- Carries the cells' current from a terminal on a converter board up to a current shunt: 61 A steady, 71 A near the end of a discharge.
- Datum: centre of the lower terminal's top face, which is 12 mm square with an M6 thread.
- The upper seat, also M6, is 106.3 mm higher and 24.5 mm along +y. Both seats face up.
- An insulating deck lies between, from 53 to 62.5 mm up. Its opening ends at y 14.5, and at one side 15.5 mm from the datum.
- The bar is fitted from above with the deck already in place.
- The opposite pole's bar begins at y -13.5. Keep 2 mm away.
- Sealed housing, warm.
- Make 40,000 a year.

The seats are offset by more than the deck's opening allows, so the bar can't drop straight from the upper one. It takes a Z shape: a short foot, an upright through the opening, and a head that turns outwards above the deck.

The upright's middle is at y 12.5, which leaves 1 mm to the deck's edge. The foot ends at y -6.5, 7 mm from the other pole, and passes down through the opening with the upright.

It is copper ETP, 13 x 1.9 mm: 71 A over 24.7 mm² is 2.9 A/mm². The 128 mm between the holes then lose about 0.5 W. The 13 mm width leaves 3.3 mm of metal beside each 6.4 mm hole.

The blank is stamped, bent twice with an inside radius equal to its thickness, and tinned so that the bolted faces stay clean. The ends have R2 corners.

CAD program (CadQuery, mm):

```python
"""Minus drop bar."""

import cadquery as cq

LUG = {5: 5.3, 6: 6.4, 8: 8.4}  # holes in lugs and bars
PCB, FILM = 1.6, 0.5
CORNER_R = 2  # cut sheets, bars and boards
FLOOR = 29
CELLS = 8
CELL = (50, 160, 115.5)
PAD_T = 2
POLE_Y = 48.5
POLE = (18, 20, 3)
PITCH = CELL[0] + PAD_T
CELLS_L = CELLS * PITCH - PAD_T
BASE_SHEET = (CELLS_L, CELL[1], FILM)
BASE_PAD = (*BASE_SHEET[:2], 3)
STACK_Y = 83
CELL_Z = FLOOR + BASE_PAD[2] + FILM
SHOULDER = CELL_Z + CELL[2]
POLE_Z = SHOULDER + POLE[2]
BAR_T = 1.9
BAR_W = 13
BAR_Z = POLE_Z + BAR_T
OUT_Y = STACK_Y - POLE_Y
FET = (16, 21, 5)
FET_GAP = 1.3
THERMAL_PAD, PAD_SQUEEZE, PEDESTAL = (84, 32, 0.8), 0.1, FLOOR + 1
FET_Z = PEDESTAL + THERMAL_PAD[2] - PAD_SQUEEZE
CONVERTER_Z = FET_Z + FET[2] + FET_GAP
CONVERTER_TOP = CONVERTER_Z + PCB
SHUNT_T = 2
TERMINAL = (12, 12, 10)
TERMINAL_Y = 10
DROP_Y = 22.5
TERMINAL_TOP = CONVERTER_TOP + TERMINAL[2]

seat = BAR_Z + SHUNT_T

low, high = BAR_T / 2, seat - TERMINAL_TOP + BAR_T / 2
leg, reach = DROP_Y - TERMINAL_Y, OUT_Y - TERMINAL_Y

near, far = leg - low, leg + low  # faces of the upright leg
under, top = high - low, high + low  # faces of the upper lug
start, end = -BAR_W / 2, reach + BAR_W / 2

At = cq.selectors.NearestToPointSelector
inside = At((0, near, BAR_T)) + At((0, far, under))
outside = At((0, far, 0)) + At((0, near, top))

bar = (
    cq.Workplane("YZ")
    .polyline([
        (start, 0), (far, 0), (far, under), (end, under),
        (end, top), (near, top), (near, BAR_T), (start, BAR_T),
    ])
    .close()
    .extrude(BAR_W / 2, both=True)
    .edges(inside).fillet(BAR_T)
    .edges(outside).fillet(2 * BAR_T)
    .faces("<Y or >Y").edges("|Z").fillet(CORNER_R)
)

holes = cq.Workplane("XY").pushPoints([(0, 0), (0, reach)]).circle(LUG[6] / 2).extrude(top)  # lug M6

result = bar.cut(holes)
```
